We need 4,000 a year of the back and sides of a sealed, earthed outdoor electrical box. From the middle of the housing's lower edge (x right, y up, z off the wall), it is welded to a back plate at z = 1.5 whose roof bend starts at y = 297; a floor and a ceiling, 1.5 thick, with outer faces at y = 12 and 274 and 10 mm tabs at x = ±40, close it; and a cover seals on z = 97, with M4 screws at x = ±119.5, y = 22.5, 143, 263.5 and foam 15 across round each. It takes 6.3 mm wall screws at (±103, 247), (±40, 40); M4 carrier fixings at (±104, 232), (-100, 74), (100, 120); an M5 earth at (-80, 250); grommets of 32 at (33, 245) and 16 at (16, 31), (67, 31); and, on the right at y = 57, z = 55, a 65 mm opening with M4 fixings at ±30 in y, ±31 in z, loaded by 200 N each.

One folded channel gives the back, both sides and the sealing rims without a corner seam between them. Laser cutting and a press brake suit 4,000 a year, and 1.5 mm galvanised steel takes welding, pressed studs and an earth point.

The channel is 260 wide and 297 high, so it ends where the roof's bend begins. Its rims turn in by 18 mm: the screws sit 10.5 from the outside, and the foam reaches 7.5 further. The opening between the rims is 224.

Slots 10.3 wide run in from both ends of the back and stop the tabs of floor and ceiling. The rims step back by 1 mm at both ends, which stops those two pieces at the front as well, so they locate themselves for welding. The wall holes are 9 mm, which leaves the 6.3 mm screws room for plugs that are a little off. All bends have a radius of one thickness, and the cut end edges are broken by 0.3.

The part in CadQuery (millimetres):

```python
"""Body. Back and sides of the sealed box, with the rim turned in."""

import cadquery as cq

SIZE = 300
STEEL = 1.5
SEAM = 0.3
BRUSHED = 0.3  # the edges of the channel's two ends are broken so far after cutting
BODY_W, BODY_H = 260, SIZE - 2 * STEEL  # it ends where the roof's bend begins
FLOOR_Y, CEILING_Y, RIM_Z, RIM_W = 12, 274, 97, 18
TAB_XS, TAB_W, RIM_STEP = (-40, 40), 10, 1  # tabs in the back and steps in the rim stop floor and ceiling for welding
BACK_Z = 2 * STEEL
WALL_HOLE, WALL_SCREWS = 9, [(-103, 247), (103, 247), (-40, 40), (40, 40)]
SUPPLY_AT = (33, 245)
SUPPLY_HOLE = 32
CLAMPS_AT = (16, 31)
ETHERNET_AT = (67, 31)
DATA_HOLE = 16
EARTH_AT = (-80, 250)
CLINCH_HOLE = 5.4
COVER_Y = (FLOOR_Y + CEILING_Y) / 2
OPENING_W = BODY_W - 2 * RIM_W
RIM_SCREW_IN = 10.5
COVER_SCREWS = [(i * (BODY_W / 2 - RIM_SCREW_IN), j * (COVER_Y - FLOOR_Y - RIM_SCREW_IN)) for i in (-1, 0, 1) for j in (-1, 0, 1) if i or j]
CARRIER_STUDS = [(-104, 232), (104, 232), (-100, 74), (100, 120)]  # beside the wires, so that the carrier goes in ready wired
HOLSTER_Y = 57
HOLSTER_Z = 55
HOLSTER_HOLE = 65
HOLSTER_STUDS = [(i * 31, j * 30) for i in (-1, 1) for j in (-1, 1)]


def block(width, bottom, top):
    """Block over the whole height of the body, between two levels."""
    return cq.Workplane("XY", origin=(0, 0, bottom)).box(width, BODY_H, top - bottom, centered=(True, False, False))


def holes(body, plane, deep, *groups):
    """Through holes in a wall, each group a diameter and its places."""
    for d, places in groups:
        body = body.cut(cq.Workplane(plane).pushPoints(places).circle(d / 2).extrude(deep))
    return body


brushed = True

body = (
    block(BODY_W, BACK_Z - STEEL, RIM_Z).edges("|Y").fillet(2 * STEEL)
    .cut(block(BODY_W - 2 * STEEL, BACK_Z, RIM_Z - STEEL).edges("|Y").fillet(STEEL))
    .cut(block(OPENING_W, RIM_Z - 2 * STEEL, RIM_Z))
)
if brushed:
    body = body.faces("|Y").edges().chamfer(BRUSHED)

for y, inward in ((FLOOR_Y, 1), (CEILING_Y, -1)):
    middle = y - inward * SIZE / 2
    body = body.cut(
        cq.Workplane("XY")
        .pushPoints([(x, middle + inward * STEEL) for x in TAB_XS])
        .box(TAB_W + SEAM, SIZE, BACK_Z, centered=(True, True, False))
    )
    body = body.cut(
        cq.Workplane("XY", origin=(0, middle + inward * RIM_W, RIM_Z - STEEL))
        .box(OPENING_W + 2 * RIM_STEP, SIZE, STEEL, centered=(True, True, False))
    )

body = holes(body, cq.Plane.XY(), BACK_Z, (WALL_HOLE, WALL_SCREWS), (4, CARRIER_STUDS), (5, [EARTH_AT]), (SUPPLY_HOLE, [SUPPLY_AT]), (DATA_HOLE, [CLAMPS_AT, ETHERNET_AT]))
body = holes(body, cq.Plane((0, COVER_Y, RIM_Z)), -STEEL, (CLINCH_HOLE, COVER_SCREWS))
body = holes(body, cq.Plane((BODY_W / 2, HOLSTER_Y, HOLSTER_Z), (0, 0, -1), (1, 0, 0)), -STEEL, (HOLSTER_HOLE, [(0, 0)]), (4, HOLSTER_STUDS))

result = body
```
